- Joins the two arms of a serving robot and supports its lift-off tray.
- Datum: the carrier's centre, on its underside; y points back to the robot.
- It stands on four 12 mm posts, tapped M5: two at x = ±180, y = +78 and two at x = ±191, y = −111 mm. Each arm may stand up to 4 mm off sideways.
- The tray's underside is 416 × 286 mm before its edge is rounded by 9 mm, and its walls lean out 35° from upright. It rests on 3 mm pads and must not slide off when the robot brakes.
- The torso is about 180 mm behind the datum; the hands end 4 mm below.
- Load: 100 N at the middle.
- Food spills and wiping.
- Number needed: 200 a year.

A sheet that spans about 371 mm between the posts can be light if its edges are stiff. As a flat 2 mm plate, 298 mm wide, it would sag 100 × 371³ / (48 × 70,000 × 199) = 7.6 mm under 100 N. Four lips, 10 mm high, cut that to an estimated 3 mm at about 65 MPa, still to be tested; 5052-H32 yields near 190.

The lips also keep the tray in place. The plate is 428 × 298 mm outside, so at the lips' top the leaning tray walls have 0.6 mm of play on each side. The lips stop 34 mm short of the corners, so no corner has to be closed or welded.

Slots of 13 × 6.6 mm let an M5 screw shift 4 mm each way, which takes up the arms' spacing.

Laser cutting and four bends need no tool of its own. Powder coating stands up to wiping.

The part in CadQuery (millimetres):

```python
"""Tray carrier. A full plate: 10 kg on its middle dish it by 3 and stress it to 65 MPa. Four low lips stiffen it and keep the tray in its place."""

import math
import cadquery as cq

LEFT, RIGHT = 1, -1
SIDES = (LEFT, RIGHT)
ARM_X = 168
ARM_SPLAY = 3.5
POST_Y = (-190, -380)
TRAY_Y = -268  # close to the waist, to keep the load near the casters
CARRIER_T, CARRIER, CARRIER_LIP, CARRIER_NOTCH = 2, (428, 298), 10, 34
CARRIER_SLOT = (13, 6.6)  # they take up 4 each way between the two arms


def channel(plane, wide, legs, t):
    """A channel whose web lies from 0 to t; its legs end at that level."""
    x = wide / 2
    return (
        cq.Workplane(plane)
        .moveTo(-x, legs)
        .lineTo(-x, 2 * t)
        .tangentArcPoint((2 * t, -2 * t))
        .lineTo(x - 2 * t, 0)
        .tangentArcPoint((2 * t, 2 * t))
        .lineTo(x, legs)
        .lineTo(x - t, legs)
        .lineTo(x - t, 2 * t)
        .tangentArcPoint((-t, -t))
        .lineTo(-x + 2 * t, t)
        .tangentArcPoint((-t, t))
        .lineTo(-x + t, legs)
        .close()
    )


POSTS_AT = [(s * (ARM_X - y * math.sin(math.radians(ARM_SPLAY))), y * math.cos(math.radians(ARM_SPLAY))) for s in SIDES for y in POST_Y]

(wide, long), t = CARRIER, CARRIER_T
part = (
    cq.Workplane("XY")
    .rect(wide - 6 * t, long - 6 * t)
    .extrude(t)
    .edges("|Z")
    .fillet(18)
    .union(channel("XZ", wide, CARRIER_LIP, t).extrude(long / 2 - CARRIER_NOTCH, both=True))
    .union(channel("YZ", long, CARRIER_LIP, t).extrude(wide / 2 - CARRIER_NOTCH, both=True))
)
part = part.edges(">Z").filter(lambda edge: edge.Length() < 2 * t).fillet(4)
slots = (
    cq.Workplane("XY")
    .pushPoints([(x, y - TRAY_Y) for x, y in POSTS_AT])
    .slot2D(*CARRIER_SLOT)
    .extrude(t)
)

result = part.cut(slots)
```
